- The level part of a bracket that holds an upright axis behind a moving carriage.
- Datum: carriage centre, z = 0 on its top, x toward the upright axis.
- Carriage: M5 threads at (±46.5, ±35), 4 mm dowels standing up at (±46.5, 0). Between its wings, a fixed cover lies 3 mm below z = 0.
- Sensors beside the carriage reach out to x = 71. A 12 mm upright plate must pass down behind them.
- The carriage's front edge is at x = -51. A cable-chain bracket is screwed flat against it and rises to z = 23, so nothing may stand out further there.
- The upright is held by two M5, 70 mm apart, and two 4 mm dowels, 24 mm apart, all at z = 5.
- A 10 mm gusset stands on the centre line, with M5 threads 15 and 42 mm from the upright's face.
- Load: 360 N upright at x = 135.
- Width at most 100 mm.
- Needed: 100 a year, for dry rooms.

The sensors set the length: the back edge stands at x = 74, so the upright clears them by 3 mm. From the carriage's front edge this makes a plate 125 x 90 x 10 mm.

The highest moment is at the rear carriage screws: 360 N x 88.5 mm = 32 Nm. Taking out two 10 mm counterbores and the dowel slot leaves 66 mm of width, so the stress is 32,000/(66·10²/6) = 29 MPa, even without the gusset's help. Aluminium 6061 carries that easily, and the gusset is there for stiffness.

The gusset's screws come from below, with heads sunk 5.5 mm, since the cover passes 3 mm underneath. The carriage dowels meet one hole and one slot. The two front carriage screws are 4.5 mm from the front edge, so round 10 mm counterbores would break through it by 0.5 mm and leave sharp lips. These two therefore run out through the edge at their full width, which leaves square corners, to be deburred with the plate's other edges. The 8.5 mm heads still bear all round. The back edge has two M5 threads 13 mm deep and two press-fit dowel holes. The plate is milled from both sides, and its back edge is drilled in a jig.

The part in CadQuery (millimetres):

```python
"""Z foot."""

import cadquery as cq

PITCH = {3: 0.5, 4: 0.7, 5: 0.8, 6: 1, 8: 1.25}
TAP_DRILL = {3: 2.5, 4: 3.3, 5: 4.2, 6: 5, 8: 6.8}
CLEARANCE = {3: 3.4, 4: 4.5, 5: 5.5, 6: 6.6, 8: 9}
COUNTERBORE = {3: 6, 4: 7.5, 5: 10, 6: 11, 8: 14}
LEAD_IN = 0.5
SHAFT_PLAY, PRESS = 0.02, 0.02
DOWEL_SLOT_TRAVEL, DOWEL_SLOT_DEPTH = 1, 6  # of two dowels, one stands in a hole and the other in a slot
REAM_STOCK, REAM_RUN_OUT = 0.2, 1
WIDTH = 102
CARRIAGE_L = 90
WING_HOLES = (70, 93)
DOWEL = 4
MOUNT_T = 10
MOUNT_SINK = 5.5
FOOT_BACK = 74
GUSSET_ALONG = (15, 42)
FOOT_SCREW_SPAN = 70
FOOT_DOWEL_SPAN = 24


def pair(span):
    return (-span / 2, span / 2)


def dowel_slot(x, d):
    """A blind slot for the second of two dowels. It points at the first, so that their distance may scatter."""
    wide = d + 2 * LEAD_IN
    slot = cq.Workplane("XY").center(x, 0).slot2D(DOWEL_SLOT_TRAVEL + d, d).extrude(DOWEL_SLOT_DEPTH)
    lead_in = cq.Workplane("XY").center(x, 0).slot2D(DOWEL_SLOT_TRAVEL + wide, wide).extrude(LEAD_IN, taper=45)
    return slot.union(lead_in)


FOOT_SCREWS = [(y, 0) for y in pair(FOOT_SCREW_SPAN)]
FOOT_DOWELS = [(y, 0) for y in pair(FOOT_DOWEL_SPAN)]
FOOT_WING_DOWELS = [(x, 0) for x in pair(WING_HOLES[1])]


def make_z_foot():
    """It lies across the X carriage, with x toward the upright."""
    foot = cq.Workplane("XY").center((FOOT_BACK - WIDTH / 2) / 2, 0).box(
        FOOT_BACK + WIDTH / 2, CARRIAGE_L, MOUNT_T, centered=(True, True, False)
    )

    # wings
    # The front counterbores run out through the edge at full width, since round ones would leave sharp lips
    foot = (
        foot.faces(">Z")
        .workplane(origin=(0, 0, 0))
        .rarray(WING_HOLES[1], WING_HOLES[0], 2, 2)
        .cboreHole(CLEARANCE[5], COUNTERBORE[5], MOUNT_SINK)
        .pushPoints([(-WIDTH / 2, y) for y in pair(WING_HOLES[0])])
        .rect(WIDTH - WING_HOLES[1], COUNTERBORE[5])
        .cutBlind(-MOUNT_SINK)
    )

    # wing dowel and gusset
    foot = (
        foot.faces("<Z")
        .workplane(origin=(0, 0, 0))
        .pushPoints(FOOT_WING_DOWELS[:1])
        .cskHole(DOWEL, DOWEL + 2 * LEAD_IN, 90)
        .pushPoints([(FOOT_BACK - x, 0) for x in GUSSET_ALONG])
        .cboreHole(CLEARANCE[5], COUNTERBORE[5], MOUNT_SINK)
    )

    # wing dowel slot
    foot = foot.cut(dowel_slot(FOOT_WING_DOWELS[1][0], DOWEL + SHAFT_PLAY))

    # upright and its dowels
    press_d = DOWEL - PRESS
    return (
        foot.faces(">X")
        .workplane(origin=(0, 0, MOUNT_T / 2))
        .pushPoints(FOOT_SCREWS)
        .hole(TAP_DRILL[5], 13 + 2 * PITCH[5])
        .pushPoints(FOOT_SCREWS)
        .hole(5, 13)
        .pushPoints(FOOT_DOWELS)
        .cskHole(press_d, press_d + 2 * LEAD_IN, 90, 5)
        .pushPoints(FOOT_DOWELS)
        .hole(round(press_d - REAM_STOCK, 1), 5 + REAM_RUN_OUT)
    )


result = make_z_foot()
```
